This is the playing board of a round tabletop solitaire game. It lies loose on a table and holds 33 loose wooden balls.

- Balls: 18 mm diameter, up to 0.3 mm over size, 2.2 g each, dark brown.
- Places: a square grid centred on the board, rows of 3, 3, 7, 7, 7, 3, 3.
- A ball put down 5 mm off its place must settle there. Finger and thumb must reach its widest part, with 12 mm free between neighbours.
- The 32 balls removed in play stay on the board, outside the field, in one countable row.
- At 10° of tilt, balls in play stay put; removed balls may roll but not leave their row.
- A 100 N hand may press anywhere, or on one ball, without tipping the board.
- Fingers must get under the edge.
- At most 320 mm across; mass target 607 g (680 g for the whole game, less 73 g of balls).
- Indoors, 40 to 65% relative humidity; EN 71.
- 10,000 a year.

Loose balls that must centre themselves call for round-bottomed hollows. Each cup is spherical, 9.5 mm in radius and 7.5 mm deep: 0.5 mm of play round the ball, whose widest part stays 1.5 mm above the surface. A 32.3 mm pitch leaves 14.3 mm for fingertips.

Removed balls lie in a ring groove on a 254 mm diameter, with room for 44. At 4 mm deep its walls rise to 51°; a ball rolling round it from the high side to the low side at 10° of tilt needs about 34°.

The disc is maple, 285 mm across, routed from an 18 mm edge-glued panel that keeps its sanded faces. Outline, groove and cups are cut in one clamping, so they share a centre. It is then sanded and varnished on both faces. Lips are rounded to 1 mm for the fingers. The 8 mm edge radius gives fingertips a start underneath, yet 100 N at the very edge still does not tip the board.

It weighs about 730 g, some 120 g over the target; to meet it, the panel must be milled on both faces to 15 mm and the edge radius cut to 7 mm, since two of 8 mm no longer fit. That gives about 600 g, and 100 N at the very edge still does not tip it: 100 N × 7 mm is 700 N·mm, against 5.9 N × 135.5 mm, or 800 N·mm.

The part in FreeCAD (millimetres):

```python
"""Board."""

import math

import FreeCAD as App
import Part
from FreeCAD import Vector

BOARD_D = 285
BOARD_T = 18  # a stock panel, which keeps its sanded faces; the underside is plain and flat
EDGE_R = 8  # outer edge, above and below
GROOVE_D = 254  # on its centre line
GROOVE_R = 9.5  # a ball lies on the floor, clear of both lips
GROOVE_DEPTH = 4
LIP_R = 1  # both edges of the groove, and the mouth of each cup
PITCH = 32.3
CUP_R = 9.5  # takes a stock 18 mm wooden ball with 0.5 of play all round; spherical floor
CUP_DEPTH = 7.5  # the ball's widest part stands above the field for the fingers
CELLS = [(i, j) for j in range(-3, 4) for i in range(-3, 4) if min(abs(i), abs(j)) <= 1]
CUPS = [(i * PITCH, j * PITCH) for i, j in CELLS]


def arc(centre, radius, start, end):
    """The shorter arc from start to end."""
    middle = centre + ((start + end) * 0.5 - centre).normalize() * radius
    return Part.Arc(start, middle, end).toShape()


# arc centres of the half section, in the XZ plane
groove = Vector(GROOVE_D / 2, 0, BOARD_T - GROOVE_DEPTH + GROOVE_R)
upper = Vector(BOARD_D / 2 - EDGE_R, 0, BOARD_T - EDGE_R)
lower = Vector(BOARD_D / 2 - EDGE_R, 0, EDGE_R)

# the inner lip touches the field and the groove
reach = GROOVE_R + LIP_R
inner_z = BOARD_T - LIP_R
inner = Vector(groove.x - math.sqrt(reach**2 - (groove.z - inner_z) ** 2), 0, inner_z)

# the groove runs into the rounded outer edge, so the outer lip touches those two arcs
inset = EDGE_R - LIP_R
span = (groove - upper).Length
along = (span**2 + inset**2 - reach**2) / (2 * span)
across = math.sqrt(inset**2 - along**2)
u = (groove - upper).normalize()
outer = upper + u * along + Vector(u.z, 0, -u.x) * across

p0 = Vector(0, 0, 0)
p1 = Vector(0, 0, BOARD_T)
p2 = Vector(inner.x, 0, BOARD_T)
p3 = groove + (inner - groove) * (GROOVE_R / reach)
p4 = groove + (outer - groove) * (GROOVE_R / reach)
p5 = upper + (outer - upper) * (EDGE_R / inset)
p6 = Vector(BOARD_D / 2, 0, BOARD_T - EDGE_R)
p7 = Vector(BOARD_D / 2, 0, EDGE_R)
p8 = Vector(BOARD_D / 2 - EDGE_R, 0, 0)

section = Part.Wire([
    Part.LineSegment(p0, p1).toShape(),
    Part.LineSegment(p1, p2).toShape(),
    arc(inner, LIP_R, p2, p3),
    arc(groove, GROOVE_R, p3, p4),
    arc(outer, LIP_R, p4, p5),
    arc(upper, EDGE_R, p5, p6),
    Part.LineSegment(p6, p7).toShape(),
    arc(lower, EDGE_R, p7, p8),
    Part.LineSegment(p8, p0).toShape(),
])
board = Part.Face(section).revolve(Vector(0, 0, 0), Vector(0, 0, 1), 360)

cups = [Part.makeSphere(CUP_R, Vector(x, y, BOARD_T - CUP_DEPTH + CUP_R)) for x, y in CUPS]
board = board.cut(cups)

# the cup mouths are the smallest circles on the field
field = max(board.Faces, key=lambda f: f.CenterOfMass.z)
mouths = [e for e in field.Edges if e.Curve.Radius < CUP_R]
result = board.makeFillet(LIP_R, mouths)
Part.show(result)
```
